A cabinet door is opened by hooking a gloved fingertip behind its edge from the side. For this the cabinet's side wall, 1.5 mm painted steel, has a notch open towards the door: 90 mm long, 14 mm deep from the wall's front edge, inner corners of 11 mm radius. The door's back stands 7 mm ahead of that edge.

Your part closes the notch from inside, so that no light enters, and gives the fingertip its room. It starts at the wall's inner face and should meet the notch's outline without a step. There is 25 mm free behind the wall, but for the front frame: a 1.5 mm steel sheet that runs inwards from the wall, flush with its front edge. It gets a cut-out to suit your part, and is welded to it. The 39 N pull acts on the door; the part feels only the fingertip. It gets wiped with ethanol. The shop has no press tools and allows two milling set-ups. We need 300 a year.

Without press tools the hollow can't be formed in the wall, so it is milled into a piece of flat bar, 110 × 20 × 8 mm, in S235. This welds to the steel wall and takes the same paint.

The pocket is 5 mm deep, which with the wall makes 6.5 mm for the fingertip and leaves a 3 mm floor. Its sides slope at 45°. They start from a floor 80 mm long and 9 mm deep from the front edge, with 6 mm corners, and open to 90 × 14 mm with 11 mm corners, exactly the notch. The slope guides the finger towards the door and wipes clean. The front is left open.

The bar runs 10 mm past the notch at each end and 6 mm behind it. That overlap shuts out light and gives the weld its land. At the front there is no overlap: the bar stands flush in a cut-out of the front frame, 110 × 8 mm, and this seam is welded all along to keep light out. The round corners suit an end mill, and the pocket is cut from one side.

CAD program (CadQuery, mm):

```python
"""Finger cup."""

import cadquery as cq

RECESS_L = 90
RECESS_W = 14
RECESS_DEEP = 5
RECESS_R = 6
CUP_L, CUP_W, CUP_T = 110, 20, 8


def cup_block():
    return (
        cq.Workplane("XY")
        .workplane(offset=-CUP_T)
        .box(CUP_L, CUP_W, CUP_T, centered=(True, False, False))
    )


recess_floor = (
    cq.Sketch()
    .rect(RECESS_L - 2 * RECESS_DEEP, 2 * (RECESS_W - RECESS_DEEP))
    .vertices()
    .fillet(RECESS_R)
    .reset()
)
recess = (
    cq.Workplane("XY")
    .workplane(offset=-RECESS_DEEP)
    .placeSketch(recess_floor)
    .extrude(RECESS_DEEP, taper=-45)
)

cup = cup_block().cut(recess)

result = cup
```
